This is one half of the gear case that swings a toy tank's arms. Datum: the arm pivot, x aft, y up; the halves meet at z 0, and this one lies on the minus side.

- Motor: 20.1 mm round, 15.1 mm over its upper and lower flats, 25 mm long, axis at y −10.04, z 0, front face at x 0.7, terminals behind.
- Its worm ends in a 3 mm journal from x −11.2 to −13.4, and a pip at −13.9 that thrusts with 3.5 N.
- Gears turn on 2 mm pins at (−8.5, 1.5) and (0.4, 8.9), with lower faces at z −1.5 and 1.8. Pin load: up to 36 N.
- Cross shaft right through at (13.0, 10.9), with a 5.6 mm journal from z −2.7 to 1.6.
- The other half has pilots for 2 mm screws at (−11.5, 13.2) and (23.6, 1.2), in 4.3 mm bosses that reach down to this half's floor at z −10.3.
- A hull boss at x 20, z −15.6, top at y −13.4, takes a 2 mm screw from above.
- Hull floor at y −18.8, rising at 46° ahead of x −10.9; roof at 22.5 over x 10, falling to 18.8 at x −12.
- 100,000 a year.

The joint runs through the axis of motor and worm, so both lie down in this half and the other closes over them. That suits a plain two-part mould, in ABS with 1.3 mm walls, 1.0 mm under the motor's lower flat, and 11.6 mm deep.

Ribs cut to the motor's shape cradle it, and its flats keep it from turning. At the front, a 1.7 mm rib holds half of the worm's journal bearing, and from there to the front wall a 1.3 mm rib runs along the worm's axis; its end takes the pip. One thick rib for both would make a solid block with the shell, 4.9 mm thick, nearly four times the wall, which would sink, pull the bearing out of shape and slow the moulding. A window behind frees the terminals.

The gear pins are pressed into 1.97 mm seats here, on bosses that end 0.15 mm below each gear. They stand upright while the gears are dropped on, and the other half steadies their free ends. Left solid below the seats, the bosses would be 4.4 mm thick and sink as such a block would, so each is cored from outside, 2 mm wide, to 1.3 mm short of its seat.

A tall boss gives the cross shaft a bearing about 4 mm long, with a lead-in on top. Two 2.2 mm holes take the closing screws. The foot that reaches the hull's boss has a slot open away from the case, which forgives a boss that stands too far out in z, but only 0.1 mm the other way.

CAD program (build123d, mm):

```python
"""Swing cover."""

import math
from build123d import *

CASE_WALL = 1.3  # gear cases
DRAFT = 1.0
SHUT = 3.0  # the lean of a window's edges, where the mould's halves shut on each other
CASE_CORNER = CASE_WALL / 2
ROOT = 0.4
SMALL_HOLE = 2.2
PIN_SEAT = 1.97
RUN = 0.2
MODULE, COARSE, FINE = 0.6, 0.7, 0.5  # coarse: the last two stages of the arms' drive; fine: its worm
Z_PINION = 10
Z_TRAIN = 43
Z_WORM_WHEEL, Z_REDUCER, Z_CLUTCH, Z_CROSS, Z_SWING = 34, 28, 26, 12, 36
SHIFT, SHIFTED = 0.3, (Z_PINION, Z_CROSS, Z_TRAIN)  # profile shift, and the gears that have it
REDUCER_H = 7.2
WORM_WHEEL_W = 3
WORM_WHEEL_H = 6.1
WORM_D = 6
WORM_L = 10
WORM_JOURNAL = 3
WORM_JOURNAL_L = 2.2
WORM_PIP_L = 0.5
WORM_OFF = 1.9  # from the motor's face


def centres(a, b, module=MODULE):
    """Centre distance of two gears."""
    return module * sum(count / 2 + 0.95 * SHIFT * (count in SHIFTED) for count in (a, b)) + 0.01 * (a in SHIFTED or b in SHIFTED)


def toward(point, distance, angle):
    return point[0] + distance * math.cos(math.radians(angle)), point[1] + distance * math.sin(math.radians(angle))


TRAIN_STEP = 26.2
CROSS_JOURNAL = 5.6
TRAIN = [(k * TRAIN_STEP, 0) for k in range(5)]
CROSS_WAY = 40
CROSS_AT = toward(TRAIN[0], centres(Z_SWING, Z_CROSS, COARSE), CROSS_WAY)
LUG_T = 1.6
SWING_HALF = 11.6
SWING_SECOND_WAY, SWING_FIRST_WAY = 189, 220
SWING_SECOND = toward(CROSS_AT, centres(Z_CLUTCH, Z_PINION, COARSE), SWING_SECOND_WAY)
SWING_FIRST = toward(SWING_SECOND, centres(Z_REDUCER, Z_PINION), SWING_FIRST_WAY)
SWING_WORM_Y = SWING_FIRST[1] - (FINE * Z_WORM_WHEEL + WORM_D) / 2 - 0.03
SWING_MOTOR_X = SWING_FIRST[0] + 9.2
SWING_SCREWS = [(-11.5, 13.2), (23.6, 1.2)]
SWING_OUTLINE = [(-9, -14.6, 4.1), (24.8, -16.2, 2.5), (*SWING_SCREWS[1], 3.7), (*CROSS_AT, 11.4), (*SWING_SCREWS[0], 4.4), (*SWING_FIRST, 10.7), (-13, -10.3, 3.6)]
SWING_LUG = (-15.6, 20, -13.4)
MOTOR_D = 20.1
MOTOR_FLATS = 15.1
MOTOR_L = 25
MOTOR_BOSS = 6.1


def slope(degrees):
    return math.tan(math.radians(degrees))


def rect(x0, x1, y0, y1):
    return [(x0, y0), (x1, y0), (x1, y1), (x0, y1)]


def grown(corners, by):
    """A polygon with each side moved outward."""
    sense = math.copysign(1, sum(a[0] * b[1] - a[1] * b[0] for a, b in zip(corners, corners[1:] + corners[:1])))
    out = []
    for a, p, b in zip(corners[-1:] + corners[:-1], corners, corners[1:] + corners[:1]):
        u, v = (Vector(p) - Vector(a)).normalized(), (Vector(b) - Vector(p)).normalized()
        k = sense * by / (1 + u.dot(v))
        out.append((p[0] + k * (u.Y + v.Y), p[1] - k * (u.X + v.X)))
    return out


def between(a, b):
    """The solid with flat sides between two polygons in space."""
    faces = [a, b] + [[a[k - 1], a[k], b[k], b[k - 1]] for k in range(len(a))]
    return Solid(Shell([Face(Wire.make_polygon(f)) for f in faces]))


def band(circles, by, z):
    """The outline of a band drawn tight round circles (x, y, r), taken anticlockwise."""
    ways = [math.degrees(math.atan2(b[1] - a[1], b[0] - a[0]) - math.acos((a[2] - b[2]) / math.dist(a[:2], b[:2]))) for a, b in zip(circles, circles[1:] + circles[:1])]
    on = lambda c, way: (*toward(c, c[2] + by, way), z)
    edges = []
    for k, c in enumerate(circles):
        a, b = ways[k - 1], ways[k]
        edges += [Edge.make_three_point_arc(on(c, a), on(c, a + (b - a) % 360 / 2), on(c, b)), Edge.make_line(on(c, b), on(circles[(k + 1) % len(circles)], b))]
    return Wire(edges)


def pad(outline, z0, z1, by=0, draft=DRAFT):
    """A drafted pad or pocket: the outline (corners, or circles to wrap) lies at z0, and it narrows toward z1."""
    end = by - abs(z1 - z0) * slope(draft)
    if len(outline[0]) == 3:
        return Solid.make_loft([band(outline, by, z0), band(outline, end, z1)], ruled=True)
    return between([(*p, z0) for p in grown(outline, by)], [(*p, z1) for p in grown(outline, end)])


def posts(places, d, z0, z1, draft=0.6):
    """Round bosses or holes, d across at z0, narrowing toward z1."""
    planes = [Plane((*p, z0), z_dir=(0, 0, z1 - z0)) for p in places]
    high = abs(z1 - z0)
    return [Solid.make_cone(d / 2, d / 2 - high * slope(draft), high, p) if draft else Solid.make_cylinder(d / 2, high, p) for p in planes]


def bores(places, d, z0, z1):
    """Pin holes and seats, without draft."""
    return posts(places, d, z0, z1, 0)


def rod(d, start, end):
    way = Vector(end) - Vector(start)
    return Solid.make_cylinder(d / 2, way.length, Plane(start, z_dir=way))


def listed(things):
    return [s for t in things for s in (listed(t) if isinstance(t, (list, tuple)) else t.solids())]


def join(*solids):
    add(listed(solids))


def cut(*solids):
    add(listed(solids), mode=Mode.SUBTRACT)


def blend(radius, where=lambda x, y, z: True, least=35):
    """Rounds the inside corners that the last feature made, where their faces turn by least degrees or more."""
    made, sides = {e for e in edges(Select.LAST) if where(*(e @ 0.5))}, {}
    for face in faces():
        for edge in face.edges():
            if edge in made:
                sides.setdefault(edge, []).append(face.normal_at(edge @ 0.5))
    fillet([e for e, (a, *b) in sides.items() if b and a.get_angle(b[0]) >= least and a.cross(b[0]).dot(e % 0.5) < 0], radius)


def lead_in(places, d, z, way=1, size=0.3):
    """The chamfer at the mouth z of holes that run down from it (way 1) or up (way -1)."""
    return posts(places, d + 2 * size + 0.2, z + 0.1 * way, z - (size + 0.1) * way, 45)


def slotted_lug(x, y, root, tip, screw):
    """A foot that stands out along Z, with a slot for a screw along Y."""
    way = math.copysign(1, tip - root)
    foot = pad(rect(x - 3.2, x + 3.2, y, y + LUG_T), root, tip, 0.04, 0.55)
    return foot - rod(SMALL_HOLE, (x, y - 1, screw), (x, y + 3, screw)) - pad(rect(x - SMALL_HOLE / 2, x + SMALL_HOLE / 2, y - 1, y + 3), screw, tip + way, draft=-1)


def swing_window(way):
    """For the motor's terminals."""
    return pad(rect(SWING_MOTOR_X + MOTOR_L - 1, 36, SWING_WORM_Y - 3.6, SWING_WORM_Y + 3.6), -way * 0.1, way * 8, draft=SHUT)


def swing_half(way):
    """One half of the swing case: shell, worm bearing and the cradle of the motor."""
    wall, worm_end = way * (SWING_HALF - CASE_WALL), SWING_MOTOR_X - WORM_OFF - WORM_L
    thrust = worm_end - WORM_JOURNAL_L - WORM_PIP_L - 0.05
    join(pad(SWING_OUTLINE, 0, way * SWING_HALF, draft=0.6))
    cut(pad(SWING_OUTLINE, -way * 0.1, wall, -CASE_WALL, 0.6))
    blend(CASE_CORNER)
    ribs = [rect(SWING_MOTOR_X - 1.3, SWING_MOTOR_X, -18, -3.8), rect(8, 9.2, -18, -0.6), rect(16, 17.2, -18, -0.6)]
    for rib in ribs:
        join(pad(rib, wall + way * 0.5, 0, 0.02, 0.6) & pad(SWING_OUTLINE, -way, way * SWING_HALF, -0.2, 0.6))
        blend(ROOT)
    # one rib under the worm's journal, and one from there to the front wall, whose end takes the pip; the corner at that wall is too sharp to round
    front = [rect(worm_end - WORM_JOURNAL_L, worm_end - 0.5, -18, SWING_WORM_Y + 2.6), rect(thrust - 2, worm_end - 1, SWING_WORM_Y - CASE_WALL / 2, SWING_WORM_Y + CASE_WALL / 2)]
    join([pad(rib, wall + way * 0.5, 0, 0.02, 0.6) & pad(SWING_OUTLINE, -way, way * SWING_HALF, -0.2, 0.6) for rib in front])
    axis = lambda d, x0, x1: rod(d, (x0, SWING_WORM_Y, 0), (x1, SWING_WORM_Y, 0))
    can = axis(MOTOR_D + 0.1, SWING_MOTOR_X, SWING_MOTOR_X + MOTOR_L + 0.1) & pad(rect(0, 40, SWING_WORM_Y - MOTOR_FLATS / 2 - 0.1, SWING_WORM_Y + MOTOR_FLATS / 2 + 0.1), -way * 0.1, way * 11, draft=0.6)
    cut(can, axis(MOTOR_BOSS + 0.1, SWING_MOTOR_X - 2, SWING_MOTOR_X + 1), axis(WORM_JOURNAL + 0.15, thrust, worm_end + 1))
    cut(swing_window(way))


SWING_PINS = [(SWING_FIRST, -WORM_WHEEL_W / 2, WORM_WHEEL_H, -4.5), (SWING_SECOND, WORM_WHEEL_W / 2 + 0.3, REDUCER_H, -1.6)]  # place, its gear's face and height, the pin's end

wall = CASE_WALL - SWING_HALF
with BuildPart() as cover:
    swing_half(-1)
    join(posts([CROSS_AT], CROSS_JOURNAL + 3, wall - 0.5, 1.4), slotted_lug(SWING_LUG[1], SWING_LUG[2], 0.3 - SWING_HALF, SWING_LUG[0] - 3, SWING_LUG[0]))
    blend(ROOT, lambda x, y, z: z > -SWING_HALF - 0.1)
    cut(posts([CROSS_AT], CROSS_JOURNAL + RUN, 1.5, -SWING_HALF - 0.1, 0.55), lead_in([CROSS_AT], CROSS_JOURNAL + RUN, 1.4), bores(SWING_SCREWS, SMALL_HOLE, -13, -9))
    for at, face, _, end in SWING_PINS:
        join(posts([at], 4.4, wall - 0.5, face - 0.15))
        blend(CASE_CORNER)
        cut(bores([at], PIN_SEAT, 3, end), posts([at], 2, -SWING_HALF - 0.1, end - CASE_WALL))  # the pin's seat, and the core from outside

result = cover.part
```
